- Guards the cables that rise through the swing axis of a robot arm, and keeps gear oil away from them.
- It stands still; the frame and its seal turn round it at up to 100°/s, the gears faster.
- Datum: the gearbox's seating face on the base, z = 0, up positive.
- Base: recess of 130 mm, 8 deep, then a 110 mm bore, open below. The gearbox must lie flat on z = 0.
- Centre gear round the tube: 104 mm hole. Opening in the frame's deck: 102 mm, deck top at z = 202.
- A lip seal for a 95 mm shaft lies at z = 178 to 190.
- Inside: a loose cable bundle that twists 170° each way and needs a clear 80 mm. Plastic bushes, 1.5 mm thick in the bore, push into both mouths.
- 1,000 a year.

The seal fixes the outside at 95 mm, which leaves 4.5 mm to the centre gear and 3.5 mm to the deck. An 84 mm bore keeps 81 mm clear inside the bushes and leaves a 5.5 mm wall, stiff enough to turn true and to stay round under the seal.

At 100°/s the lip slides at only 1.745 × 0.0475 = 0.08 m/s, so C45 will do. A surface left as turned won't: its feed marks are a fine thread that leads oil under the lip. The seal's track, from z = 175 to 193, must be plunge-ground to Ra 0.2 to 0.8 µm. I turn the tube from hollow bar, which saves drilling the long bore from solid, and blacken it.

The foot is 110.08 mm across and 16 long, a press fit in the bore. Above it a collar of 128 × 8 mm stops the tube at the right depth and ends flush with z = 0, under the gearbox. The top stands at z = 208, 6 mm above the deck, so oil lying on the deck doesn't run in.

The seal has to slip over this top end. A 0.5 mm chamfer would only bring the end down to 94 mm, which can catch the lip and fold it over, so a smooth lead-in narrows the top 6 mm from 95 down to 90.5 mm, at about 21°. It starts at z = 202, 12 mm above the seal, and leaves 2.75 mm of wall at the very end, where the bore has its own 0.5 mm chamfer.

The model, in FreeCAD:

```python
"""Cable tube 1. Here z = 0 is its lower end, 24 mm below the gearbox's seating face."""

import FreeCAD as App
import Part
from FreeCAD import Vector

EDGE = 0.5
TIGHT = 0.04

# steps (diameter, length) from z = 0 upward
(spigot_d, spigot_length), (flange_d, flange_length), (tube_d, tube_length) = (110 + 2 * TIGHT, 16), (128, 8), (95, 208)
bore_d = 84
LEAD_END, LEAD_LENGTH = 90.5, 6  # the top end narrows to this diameter, so that the seal's lip slips on

flange_top = spigot_length + flange_length
top = flange_top + tube_length

# Half the section, in the XZ plane: (radius, z)
points = [
    # outside, upward
    (spigot_d / 2 - EDGE, 0),
    (spigot_d / 2, EDGE),
    (spigot_d / 2, spigot_length),
    (flange_d / 2 - EDGE, spigot_length),
    (flange_d / 2, spigot_length + EDGE),
    (flange_d / 2, flange_top - EDGE),
    (flange_d / 2 - EDGE, flange_top),
    (tube_d / 2, flange_top),
    (tube_d / 2, top - LEAD_LENGTH),
    (LEAD_END / 2, top),
    # inside, downward
    (bore_d / 2 + EDGE, top),
    (bore_d / 2, top - EDGE),
    (bore_d / 2, EDGE),
    (bore_d / 2 + EDGE, 0),
]
outline = Part.makePolygon([Vector(r, 0, z) for r, z in points + points[:1]])
tube = Part.Face(outline).revolve(Vector(0, 0, 0), Vector(0, 0, 1), 360)

result = tube
Part.show(result)
```
